The robot's pedestal gets a two-piece skin; this is the front piece (x negative). z = 0 is the underside of the foot, and the vertical axis is the centre.

- Foot: flat top at z = 8, 160 mm square.
- Turntable: 118 mm across, underside at z = 162.5, turning.
- Frame corners to clear: radius 62 at z = 8, radius 55 at z = 127.
- Two legs: outer faces at y = ±47, each with an M3 thread at x = 0, z = 99.
- Rear piece: its edge is at x = 0.2. On each side it has a round ear, 15 mm across, centred on that thread, with its inner face at y = ±58. The ear's screw should hold both pieces.

Service staff take it off now and then. It bears no load. Dry rooms, 150 a year.

One screw per side has to hold two skins, so they are stacked on it. On the front piece a 12 mm boss reaches from the leg at y = 47 out to 58. The rear piece's ear lies on it, and the screw clamps ear, boss and leg together. A 15.8 mm round clearance in the wall lets the ear in with 0.4 mm all round. A short block ties the boss to the wall, because the boss itself stands across the seam.

The wall is a cone, radius 67.5 at the foot and 59 at the top. It follows the frame, which narrows upwards, and meets the turntable's diameter. With 2 mm of wall it clears the frame's corners by more than 3 mm. It stops at z = 161.5, 1 mm below the turntable, and 0.2 mm short of the centre plane at the seam.

Printed in PA12 powder and painted, it needs no draft and no mould.

CAD program (build123d, mm):

```python
"""Pedestal front."""

from functools import cache
from build123d import *

PLATE = 8
PEDESTAL_FOOT, PEDESTAL_TOP, PEDESTAL_HEIGHT = 67.5, 59, 161.5  # radius, radius, height
SEAM_SCREW, EAR = 99, 15
BOX_BACK, BOX_WIDTH, BOX_TOP = 70.5, 76, 84
LEG_INSIDE = 39
WALL, SEAM = 2, 0.2
CUT = Mode.SUBTRACT
CLEARANCE = {2: 2.4, 2.5: 2.9, 3: 3.4, 4: 4.5, 5: 5.5, 6: 6.6}


def outline(points):
    """A polygon; a third number rounds that corner."""
    plain = [p[:2] for p in points]
    clockwise = sum(a[0] * b[1] - a[1] * b[0] for a, b in zip(plain, plain[1:] + plain[:1])) < 0
    with BuildSketch() as sketch:
        Polygon(*plain[::-1 if clockwise else 1], align=None)
        for x, y, radius in (p for p in points if len(p) == 3):
            fillet(sketch.vertices().sort_by_distance((x, y, 0))[0], radius)
    return sketch.sketch


def broken(points):
    """A turned section (radius, z); a third number chamfers that corner."""
    section = []
    for before, point, after in zip(points[-1:] + points, points, points[1:] + points[:1]):
        here = Vector(point[:2])
        section += [tuple(here + (Vector(p[:2]) - here).normalized() * point[2])[:2] for p in (before, after)] if len(point) == 3 else [point]
    return section


def turn(points, mode=Mode.ADD):
    revolve(Plane.XZ * outline(broken(points)), Axis.Z, mode=mode)


def across(diameter, y0, y1, spots=((0, 0),), mode=Mode.ADD):
    """Rounds along y."""
    with Locations(*[(x, (y0 + y1) / 2, z) for x, z in spots]):
        Cylinder(diameter / 2, abs(y1 - y0), rotation=(90, 0, 0), mode=mode)


def block(x=(-400, 400), y=(-400, 400), z=(-400, 400), mode=Mode.ADD):
    with Locations(tuple(sum(span) / 2 for span in (x, y, z))):
        Box(*(abs(b - a) for a, b in (x, y, z)), mode=mode)


def pedestal_body(wall):
    past = wall / 2
    with BuildPart() as body:
        turn([(0, PLATE - past), (PEDESTAL_FOOT - wall, PLATE - past), (PEDESTAL_TOP - wall, PEDESTAL_HEIGHT + past), (0, PEDESTAL_HEIGHT + past)])
        half = BOX_WIDTH / 2 - wall
        with BuildPart() as box:
            extrude(Plane.YZ.offset(30) * outline([(-half, PLATE - past), (half, PLATE - past), (half, BOX_TOP - wall, 12 - wall), (-half, BOX_TOP - wall, 12 - wall)]), BOX_BACK - 30 - wall)
            fillet(box.edges().group_by(Axis.X)[-1].filter_by(lambda e: e.center().Z > PLATE + 1), 2.5 - wall)
    return body.part


@cache
def pedestal_shell():
    return pedestal_body(0) - pedestal_body(WALL)


LAP = 58  # y at which the rear shell's ear lies on the front shell's boss

with BuildPart() as shell:
    add(pedestal_shell())
    block(x=(-SEAM, 400), mode=CUT)
    for way in (-1, 1):
        across(EAR - 3, way * (LEG_INSIDE + PLATE), way * LAP, [(0, SEAM_SCREW)])
        block(x=(-14, -1), y=(way * (LAP - 4), way * (LAP + 2.3)), z=(SEAM_SCREW - 5, SEAM_SCREW + 5))
        across(EAR + 4 * SEAM, way * LAP, way * 80, [(0, SEAM_SCREW)], CUT)
    across(CLEARANCE[3], -80, 80, [(0, SEAM_SCREW)], CUT)

result = shell.part
```
